Four steel posts carry the head plate, which holds the probe card still while needles press on a wafer. An M10x30 cap screw ties the plate to each post. I need the part that goes between the screw's head and the plate.

Measure from the floor of the pocket that is milled into the plate's top over each post. The pocket is 40 mm across and 14 mm deep, with 6 mm of plate left under it. The post below is tapped M10, 28 mm deep. The screw's head is 16 mm across and 10 mm high.

The plate is soft cast aluminium, so the head must not dig into it. Nothing may stand above the plate's top, because the monitor lies loose on it when the machine is moved. The pocket should not stay open as a dirt trap either.

The needles lift the plate with 60 N, about 15 N at each post. The clamping force is far larger. Quantity: 800 a year.

The part has to spread the clamping force, sink the screw's head and fill the pocket. One thick washer with a counterbore does all three.

It is turned from 6061-T6 bar, which is harder than the cast plate, and black anodised. The screw's head bears on the bar metal. Through the washer's floor the force spreads at about 45°, from the 16 mm head to some 22 mm on the plate.

- **Outside:** 39.6 mm, so it drops into the 40 mm pocket with 0.2 mm all round.
- **Height:** 13.6 mm, 0.4 mm less than the pocket's depth. With the usual ±0.2 mm on both washer and pocket, a 14 mm washer could stand 14.2 - 13.8 = 0.4 mm above the plate, where nothing may. At 13.6 mm the highest washer is flush in the shallowest pocket, both 13.8 mm, and the lowest lies 14.2 - 13.4 = 0.8 mm down in the deepest.
- **Counterbore:** 17 mm across, 0.5 mm clear of the head all round.
- **Floor:** 3 mm under the head. The head then ends at 3 + 10 = 13 mm, 1 mm below the plate's top and 0.6 mm below the washer's.
- **Bore:** 11 mm, clearance for M10.

With this floor the screw enters the post by 30 - 3 - 6 = 21 mm, twice its diameter, and stays 7 mm off the bottom of the thread.

CAD program (FreeCAD, mm):

```python
"""Head washer."""

import FreeCAD as App
import Part
from FreeCAD import Vector

CLEARANCE = {2.5: 2.9, 3: 3.4, 4: 4.5, 5: 5.5, 6: 6.6, 8: 9, 10: 11}
COUNTERBORE = {3: 6, 4: 8, 5: 9, 6: 11, 8: 14, 10: 17}
POST_CAP_D = 40
POST_CAP_DEPTH = 14
POST_CAP_SEAT = 3
POST_CAP_SINK = 0.4  # keeps the washer from standing above the plate, at 0.2 over on its height and 0.2 under on the pocket's depth


def make_head_washer():
    washer = Part.makeCylinder((POST_CAP_D - 0.4) / 2, POST_CAP_DEPTH - POST_CAP_SINK)
    bore = Part.makeCylinder(CLEARANCE[10] / 2, POST_CAP_DEPTH)
    pocket = Part.makeCylinder(
        COUNTERBORE[10] / 2, POST_CAP_DEPTH - POST_CAP_SEAT, Vector(0, 0, POST_CAP_SEAT)
    )
    return washer.cut(bore).cut(pocket)


result = make_head_washer()
Part.show(result)
```
